- Closes the top of a suction fan, holds its motor and turns the air upward round the motor.
- Datum: fan axis; z = 0 on four screw bosses at radius 44, at 37, 127, 217 and 307 degrees, for 2.9 mm screws. A foam seal of radius 37.2 to 40.4 presses up at z = 0.
- Impeller: 70 mm across, top at z = 0.2, 19,000 rpm.
- Motor: 35.8 mm can, 50 long, face down at z = 5.3; boss 13 mm; two M3 holes 25 mm apart on the 135 degree line; 43 W, warm.
- Overhead, from z = 15 with its screw heads: a hole of radius 27.3, narrowed to 23.3 at 0, 90, 180 and 270 degrees.
- Leads pass on both sides and must stay off posts at x = 50 and -50.
- Damp air, 2.8 kPa; 100,000 a year.

A warm motor sits in this piece, so I choose flame-retardant PC-ABS. One moulding forms dome, motor seat and outlet, which keeps the motor in line with the impeller's room.

The dome has a 1.8 mm wall and narrows to a collar of 22.7 mm radius at the top. Draft makes the collar 22.9 mm where it enters the overhead hole, which leaves 0.4 mm to spare at the narrow places. Between can and collar a 3 mm ring is left for the air. Eight ribs cross it and carry the 2 mm motor floor. Eight straight vanes under the dome take swirl out of the air.

A close hole locates the motor's boss, and two 3.4 mm holes take its screws. The pocket between the ribs widens upward by 3.5 degrees, so the motor drops in and the mould halves shut cleanly.

Four ears with tall bosses hold the flange on its seal. Upright fences 44.2 mm out on both sides keep the leads from the posts.

The part in FreeCAD (millimetres):

```python
"""Fan housing. The brief's z = 0 lies at z = 38 here."""

import math
import FreeCAD as App
import Part
from FreeCAD import Vector

WALL = 2
RIB_DRAFT = 0.6
SHUT_OFF = 3.5  # the lean of an opening's edge where the mould's halves shut on each other
RIB = 1.4  # at the root
BIG_CLEAR = 3.2
BIG_BOSS = 5.8
GASKET_GAP = 1
FAN_R = 39.5
FAN_RING_Z = 37
FAN_FLANGE_Z = FAN_RING_Z + GASKET_GAP
FAN_SCREW_R, FAN_SCREW_ANGLES, FAN_BOSS_Z = 44, (37, 127, 217, 307), 49
FAN_SCREWS = [(FAN_SCREW_R * math.cos(math.radians(a)), FAN_SCREW_R * math.sin(math.radians(a))) for a in FAN_SCREW_ANGLES]
DOME_SHOULDER_Z, DOME_TOP_Z, COLLAR_R, COLLAR_Z, COLLAR_NOTCH = 49.5, 52, 22.7, 70, 3
NOTCH_W, NOTCH_ANGLE, DOME_STEP_R, DOME_STEP_Z = 30, 145, 30, 51.6
FENCE_X, FENCE_W, FENCE_Z, LEAD_SLOT = 44.2, 12, 52, 3.3  # keep the leads from the posts and from the overhead hole's narrow places
FAN_MOTOR_Z = 43.3
FAN_MOTOR_D = 35.8
FAN_BOSS_D = 13
FAN_SCREW_X = 12.5
FAN_MOTOR_TURN = 135

UP = Vector(0, 0, 1)
VANE_ANGLE = 22.5
LEAD_RIB_ANGLE = FAN_MOTOR_TURN + 6


def prism(x0, x1, y0, y1, z0, z1, draft=RIB_DRAFT):
    """The rectangle carried from z0 to z1, narrowing by the draft on its way."""
    by = abs(z1 - z0) * math.tan(math.radians(draft))
    low, high = (0, by) if z1 > z0 else (by, 0)
    wedge = Part.makeWedge(
        x0 + low, min(z0, z1), -y1 + low, -y1 + high, x0 + high,
        x1 - low, max(z0, z1), -y0 - low, -y0 - high, x1 - high,
    )
    return wedge.rotated(Vector(0, 0, 0), Vector(1, 0, 0), 90)


def posts(spots, z0, z1, d, draft=RIB_DRAFT):
    """Round bosses or core pins from their root at z0 to their tip at z1, d across at the tip."""
    high = abs(z1 - z0)
    root = d / 2 + high * math.tan(math.radians(draft))
    return [Part.makeCone(root, d / 2, high, Vector(x, y, z0), Vector(0, 0, z1 - z0)) for x, y in spots]


def turned(points, rounds=None, seam=LEAD_RIB_ANGLE):
    """A body of revolution about z from its (radius, height) profile; rounds gives a radius for each corner.
    The seam's angle is chosen to run under a rib."""
    corners = [Vector(r, 0, z) for r, z in points]
    bends = []
    for i, corner in enumerate(corners):
        radius = rounds[i] if rounds else 0
        if not radius:
            bends.append([corner])
            continue
        a = (corners[i - 1] - corner).normalize()
        b = (corners[(i + 1) % len(corners)] - corner).normalize()
        half = a.getAngle(b) / 2
        start = corner + a * (radius / math.tan(half))
        middle = corner + (a + b).normalize() * (radius / math.sin(half) - radius)
        end = corner + b * (radius / math.tan(half))
        bends.append([start, middle, end])
    edges = []
    for bend, following in zip(bends, bends[1:] + bends[:1]):
        if len(bend) == 3:
            edges.append(Part.Arc(*bend).toShape())
        edges.append(Part.makeLine(bend[-1], following[0]))
    face = Part.Face(Part.Wire(edges))
    return face.revolve(Vector(0, 0, 0), UP, 360).rotated(Vector(0, 0, 0), UP, seam)


def inset(points, by):
    """An open run of points moved square to itself, to its left."""
    ways = [(Vector(b[0], b[1], 0) - Vector(a[0], a[1], 0)).normalize() for a, b in zip(points, points[1:])]
    lefts = [Vector(-w.y, w.x, 0) for w in ways]
    moves = [(a + b) * (by / (1 + a.dot(b))) for a, b in zip(lefts[:1] + lefts, lefts + lefts[-1:])]
    return [(p[0] + m.x, p[1] + m.y) for p, m in zip(points, moves)]


def around(shape, count, first=0):
    return [shape.rotated(Vector(0, 0, 0), UP, first + 360 * k / count) for k in range(count)]


def ear(angle, width=8):
    """A flange ear, round about its screw."""
    r = width / 2
    a, b = Vector(FAN_R, -r, FAN_FLANGE_Z), Vector(FAN_SCREW_R, -r, FAN_FLANGE_Z)
    c, d = Vector(FAN_SCREW_R, r, FAN_FLANGE_Z), Vector(FAN_R, r, FAN_FLANGE_Z)
    tip = Part.Arc(b, Vector(FAN_SCREW_R + r, 0, FAN_FLANGE_Z), c).toShape()
    wire = Part.Wire([Part.makeLine(a, b), tip, Part.makeLine(c, d), Part.makeLine(d, a)])
    return Part.Face(wire).extrude(Vector(0, 0, WALL)).rotated(Vector(0, 0, 0), UP, angle)


def dome_run(depth):
    run = inset([(FAN_R, FAN_FLANGE_Z), (FAN_R - 0.2, DOME_SHOULDER_Z), (COLLAR_R + 0.2, DOME_TOP_Z), (COLLAR_R, COLLAR_Z - COLLAR_NOTCH)], depth)
    run[0], run[-1] = (run[0][0], FAN_FLANGE_Z), (run[-1][0], COLLAR_Z - COLLAR_NOTCH)
    return run, [0, 5 - depth, 1.5 + depth, 0]


def dome(run, rounds, seam):
    """All that lies within a run of the dome."""
    return turned([(0, FAN_FLANGE_Z), *run, (0, COLLAR_Z - COLLAR_NOTCH)], [0, *rounds, 0], seam)


def motor_pocket(floor):
    return posts([(0, 0)], COLLAR_Z + 1, floor, FAN_MOTOR_D + 0.3, SHUT_OFF)


(outer, outer_rounds), (inner, inner_rounds) = dome_run(0), dome_run(1.8)
seat_z, rib_top = FAN_MOTOR_Z - WALL, COLLAR_Z - COLLAR_NOTCH

# take the swirl out of the air on its way to the collar
middle, middle_rounds = dome_run(0.9)
within = dome(middle, middle_rounds, 0)
vane = prism(COLLAR_R - 1.4, FAN_R, -RIB / 2, RIB / 2, DOME_TOP_Z + 3, FAN_MOTOR_Z)
vanes = [v.common(within) for v in around(vane, 8, VANE_ANGLE)]

housing = dome(outer, outer_rounds, LEAD_RIB_ANGLE).cut(dome(inner, inner_rounds, VANE_ANGLE))
collar_tip = turned([(inner[-1][0], rib_top), (COLLAR_R, rib_top), (COLLAR_R - 0.05, COLLAR_Z), (inner[-1][0] + 0.3, COLLAR_Z)])
notch = prism(10, COLLAR_R + 1, -NOTCH_W / 2, NOTCH_W / 2, COLLAR_Z, rib_top, 10)
housing = housing.fuse(collar_tip.cut(around(notch, 2, NOTCH_ANGLE)))
step = turned([(COLLAR_R + 1, DOME_STEP_Z - 0.4), (DOME_STEP_R + 0.1, DOME_STEP_Z - 1.2), (DOME_STEP_R, DOME_STEP_Z), (COLLAR_R + 1, DOME_TOP_Z)])
housing = housing.fuse(step)
for y in (-(LEAD_SLOT + RIB) / 2, (LEAD_SLOT + RIB) / 2):  # the motor's lead climbs between these
    lead_rib = prism(COLLAR_R - 0.6, COLLAR_R + 2.8, y - RIB / 2, y + RIB / 2, DOME_STEP_Z, rib_top)
    housing = housing.fuse(lead_rib.rotated(Vector(0, 0, 0), UP, FAN_MOTOR_TURN))

# flange and ears
strip = Part.makeBox(2 * (FENCE_X + RIB), FENCE_W, WALL, Vector(-FENCE_X - RIB, -FENCE_W / 2, FAN_FLANGE_Z))
strip = strip.makeFillet(0.5, [e for e in strip.Edges if e.BoundBox.ZLength > WALL / 2])
flange = Part.makeCylinder(FAN_R + 0.9, WALL, Vector(0, 0, FAN_FLANGE_Z))
flange = flange.fuse([strip] + [ear(angle) for angle in FAN_SCREW_ANGLES]).removeSplitter()
holes = [Part.makeCylinder(BIG_CLEAR / 2, WALL, Vector(x, y, FAN_FLANGE_Z)) for x, y in FAN_SCREWS]
holes.append(Part.makeCylinder(middle[0][0], WALL, Vector(0, 0, FAN_FLANGE_Z)))
housing = housing.fuse(flange.cut(holes)).removeSplitter()

fence = prism(FENCE_X, FENCE_X + RIB, 0.5 - FENCE_W / 2, FENCE_W / 2 - 0.5, FAN_FLANGE_Z + WALL, FENCE_Z)
housing = housing.fuse(around(fence, 2))
housing = housing.fuse(posts(FAN_SCREWS, FAN_FLANGE_Z + WALL, FAN_BOSS_Z, BIG_BOSS))
housing = housing.cut(posts(FAN_SCREWS, FAN_BOSS_Z, FAN_FLANGE_Z + WALL, BIG_CLEAR))
housing = housing.fuse(vanes)
spoke = prism(FAN_MOTOR_D / 2 - 2, COLLAR_R - 0.5, -(RIB + 0.5) / 2, (RIB + 0.5) / 2, rib_top, seat_z)
housing = housing.fuse(around(spoke, 8, VANE_ANGLE))
seat = Part.makeCylinder((FAN_MOTOR_D + 0.3) / 2, WALL, Vector(0, 0, seat_z))
housing = housing.fuse(seat.rotated(Vector(0, 0, 0), UP, VANE_ANGLE)).removeSplitter()
housing = housing.cut(motor_pocket(FAN_MOTOR_Z))

# 545 motor face: boss 13, two M3 at 25
motor_holes = [Part.makeCylinder(FAN_BOSS_D / 2 + 0.06, WALL, Vector(0, 0, seat_z))]
motor_holes += around(Part.makeCylinder(1.7, WALL, Vector(FAN_SCREW_X, 0, seat_z)), 2, FAN_MOTOR_TURN)
housing = housing.cut(motor_holes)

result = housing.removeSplitter()
Part.show(result)
```
